- Spreads the force of a nut over a propeller's hub, and keeps a slipping hub from turning that nut.
- Datum: stud axis, and the hub's top face.
- Stud: M10 with two flats 8.5 mm apart, standing through the hub.
- Nut: M10 lock nut with a bearing face 15 mm in diameter, tightened to 5 kN.
- Hub: flat on top, with a 10 mm bore.
- Second use, without stud and nut: four M3 screws on a 20 mm circle hold the propeller to the motor through this part.
- Height available on the stud: 5 mm.
- Peak torque at the propeller is 7 N m, either way, and the thrust is 210 N.
- Outdoors. 1,000 a year.

The hole does the keying. It is 10.2 mm round with two flats 8.7 mm apart, which slips over the stud with 0.1 mm on each side at the flats and at the round. Friction from the hub then ends in the stud's flats and never reaches the nut. An end mill cuts the hole, and its corners are rounded at 1.6 mm. That rounding leaves only 0.03 mm at the stud's four corners if they are sharp, so they must be broken by 0.2 mm, which opens the gap there to 0.07 mm.

The disc is 30 mm across and 4 mm thick. Under the nut 5 kN makes about 50 MPa, well within 6061-T6, while the hub sees only about 9 MPa.

Four 3.4 mm holes on the 20 mm circle serve the screwed version. They begin 8.3 mm from the axis, outside the nut's 7.5 mm bearing radius, so they take nothing from its seat.

It is turned on the bar and faced, then milled and drilled. Chamfers of 0.5 mm keep its edges from cutting into the hub, and it is anodised against weather.

The model, in build123d:

```python
"""Propeller plate. Clamps the propeller under the nut and drives it by the stud's flats, or holds it with four M3 screws where there is no stud."""

from build123d import *

LEAD_IN = 0.5
PROP_OUTER_HOLES = 8
PROP_INNER_PCD = 20  # four M3
PROP_INNER_HOLES = 4
STUD_M = 10  # M10 x 1.5
STUD_AF = 8.5  # two flats key the plate, so that no torque reaches the nut in either way of turning
PROP_PLATE_D = 30
PROP_PLATE_T = 4
PROP_PLATE_PLAY = 0.2
PROP_PLATE_CORNER_R = 1.6
PROP_PLATE_HOLE = 3.4
UP = (Align.CENTER, Align.CENTER, Align.MIN)


def polar(r, angle):
    return Vector(r, 0).rotate(Axis.Z, angle)


PROP_INNER = [polar(PROP_INNER_PCD / 2, 180 / PROP_OUTER_HOLES + k * 360 / PROP_INNER_HOLES) for k in range(PROP_INNER_HOLES)]


def plate_hole():
    with BuildSketch(mode=Mode.PRIVATE) as hole:
        Circle((STUD_M + PROP_PLATE_PLAY) / 2)
        Rectangle(2 * STUD_M, STUD_AF + PROP_PLATE_PLAY, mode=Mode.INTERSECT)
        fillet(hole.vertices().filter_by(lambda v: abs(v.Y) > 1), PROP_PLATE_CORNER_R)
    return hole.sketch


with BuildPart() as plate:
    Cylinder(PROP_PLATE_D / 2, PROP_PLATE_T, align=UP)
    chamfer(plate.edges().filter_by(GeomType.CIRCLE), LEAD_IN)
    extrude(plate_hole(), PROP_PLATE_T, mode=Mode.SUBTRACT)
    with Locations(PROP_INNER):
        Hole(PROP_PLATE_HOLE / 2)

result = plate.part
```
